Design the door over one third of a machine's power cabinet, 60 a year, for a clean room. Measure from the lower corner of its outer face, on the pivot side. The pivot pins stand 8 mm in from the side and 8 mm behind the face. Their straps face each other at heights -1 and 1,150, and each pin has a clip-in bush with a 1 mm collar and a 7 mm seat for sheet up to 1.7 mm. The next door starts at 538 across; the frame lies 20.5 mm behind the face.

Outside, the door carries a fan housing, 380 x 156, tacked on and centred at 310 across and 1,008 up. A latch with an 11 mm barrel is welded on inside at 406 across, 1,119 up. A 30 N magnetic catch meets the door's inside at 495 across, 377 up, and a snap-in pull needs a 28 x 92 hole. The cabinet needs plenty of air through the door below the fans, with no vent hole over 10 mm. It holds 220 V mains, and the door's own earth lead ends on its inside at 138 across, 911 up.

Two bushes, a latch and a catch hold this door, so it must be stiff without a frame of its own. I cut it from 1.5 mm DC01, fold all four edges back 17 mm, and powder-coat it once the housing, the latch and an earth stud are welded on. No press die is needed. The folds stiffen the sheet, stay 3.5 mm clear of the frame behind, and give the bushes their 7 mm holes at top and bottom. These two are drilled after folding, as they start 1.5 mm from the bend and would pull out of round, and are masked from the powder. The latch is masked too, or powder would jam its cam. So are the earth stud and a 15 mm circle of sheet round it.

The door is 1,148 mm high, 1 mm less than the space between the bush collars. A door that filled this space would have no play, and with 0.08 mm of powder on each fold it would be 0.16 mm too high and bind. This one keeps 0.84 mm of play. It is 535 mm wide, which leaves 3 mm to its neighbour. Behind the fan housing the opening is 320 x 128, so the housing laps the sheet by 30 mm at the ends and 14 mm above and below.

Two fields of 7 mm holes, staggered at 11 mm pitch in rows 9.5 mm apart, are 37% open. They end 420 mm across, leaving plain sheet for the catch and the pull. The pull sits directly above the catch, 40 mm from the free edge, where a hand has the most leverage. A 12 mm hole clears the latch's barrel.

Powder and plastic bushes insulate the door, so without an earth a loose mains wire could make it live. An M5 x 12 weld stud therefore stands inside, at 138 across and 911 up, where the earth lead's lug lies on bare metal. Its tip is 13.5 mm behind the door's face, within the folds.

CAD program (CadQuery, mm):

```python
"""Right rear door, in the machine's coordinates.

The brief's datum lies at (600, -800, 111); across is +y, up is +z, and the outer face looks toward +x.
"""

import math
import cadquery as cq

HALF_WIDTH = 800
REAR = 600
SKIRT = 110
SHEET = 1.5
VENT_HOLE, VENT_PITCH, VENT_ROW, VENT_CORNER = 7, 11, 9.5, 35
DOOR_DEPTH = 17
DOOR_Z = (SKIRT + 1, 1259)  # 1 less than the space between the bush collars, for powder and play
REAR_DOOR_Y = ((-HALF_WIDTH, -265), (-262, 285), (288, HALF_WIDTH))
REAR_VENT_Y = ((-688, -380), (-152, 164), (378, 706))
UPPER_VENT_Z = (826, 984)
LOWER_VENT_Z = (210, 715)
FAN_HOUSING_Y = (-490, -42, 530)
FAN_Z = 1119
PULL_Y = (-305, -220, 324)
PULL_Z = 904
PULL_CUTOUT = (28, 92)
DOOR_KEYHOLES = ((-394, 1230), (-210, 1230))
PIVOT_INSET = 8
PIVOT_BUSH = 7
KEYHOLE = 12
FAN_OPENING = (320, 128)
DOOR_STUD, DOOR_STUD_AT = (5, 12), (-662, 1022)  # M5 weld stud for the earth lead, kept bare: diameter and length; y and z


def middle(span):
    return (span[0] + span[1]) / 2


def flange(length, across, depth, t=SHEET):
    """The +Z flange of a panel centred on the origin with its outer face at x = 0, bent at one thickness."""
    edge = across / 2
    axis = edge - 2 * t
    c = math.sqrt(0.5)
    bend = (
        cq.Workplane("XZ")
        .moveTo(0, axis)
        .threePointArc((2 * t * (c - 1), axis + 2 * t * c), (-2 * t, edge))
        .lineTo(-2 * t, edge - t)
        .threePointArc((t * (c - 2), axis + t * c), (-t, axis))
        .close()
        .extrude(length / 2 - 2 * t, both=True)
    )
    # Between two flanges, a sharp corner closes to a hairline.
    wall = (
        cq.Workplane("XZ")
        .moveTo(-(2 * t + depth) / 2, edge - t / 2)
        .rect(depth - 2 * t, t)
        .extrude(length / 2 - t - 0.2, both=True)
    )
    return bend.union(wall)


def perforation(u, v, r=VENT_CORNER):
    """Hole centres of a staggered field within a rounded rectangle."""
    columns = int((u[1] - u[0] - VENT_HOLE) / (VENT_PITCH / 2) + 1.5)
    rows = int((v[1] - v[0] - VENT_HOLE) / VENT_ROW + 1.5)
    holes = [
        (middle(u) + (i - (columns - 1) / 2) * VENT_PITCH / 2, middle(v) + (j - (rows - 1) / 2) * VENT_ROW)
        for j in range(rows)
        for i in range(j % 2, columns, 2)
    ]
    for cu, cv in [(a, b) for a in u for b in v]:
        holes = [
            (a, b)
            for a, b in holes
            if max(abs(a - cu), abs(b - cv)) >= r or math.hypot(r - abs(a - cu), r - abs(b - cv)) <= r - 1
        ]
    return holes


def window(y, z, size):
    return (
        cq.Workplane("YZ", origin=(REAR - SHEET, y, z))
        .rect(*size)
        .extrude(SHEET)
        .edges("|X")
        .fillet(4)
    )


door_y = REAR_DOOR_Y[0]
width, height = door_y[1] - door_y[0], DOOR_Z[1] - DOOR_Z[0]
centre = (REAR, middle(door_y), middle(DOOR_Z))
vents = perforation(REAR_VENT_Y[0], UPPER_VENT_Z) + perforation(REAR_VENT_Y[0], LOWER_VENT_Z)

door = (
    cq.Workplane("YZ", origin=(REAR - SHEET, 0, 0))
    .moveTo(middle(door_y), middle(DOOR_Z))
    .rect(width - 4 * SHEET, height - 4 * SHEET)
    .pushPoints(vents)
    .circle(VENT_HOLE / 2)
    .pushPoints(DOOR_KEYHOLES[:1])
    .circle(KEYHOLE / 2)
    .extrude(SHEET)
    .cut(window(FAN_HOUSING_Y[0], FAN_Z, FAN_OPENING))
    .cut(window(PULL_Y[0], PULL_Z, PULL_CUTOUT))
)

for angle in (0, 90, 180, 270):
    length, across = (width, height) if angle % 180 == 0 else (height, width)
    door = door.union(flange(length, across, DOOR_DEPTH).rotate((0, 0, 0), (1, 0, 0), angle).translate(centre))

pivot = (
    cq.Workplane("XY", origin=(REAR - PIVOT_INSET, door_y[0] + PIVOT_INSET, DOOR_Z[0]))
    .circle(PIVOT_BUSH / 2)
    .extrude(height)
)

earth_stud = (
    cq.Workplane("YZ", origin=(REAR - SHEET, *DOOR_STUD_AT))
    .circle(DOOR_STUD[0] / 2)
    .extrude(-DOOR_STUD[1])
)

result = door.union(earth_stud).cut(pivot)
```
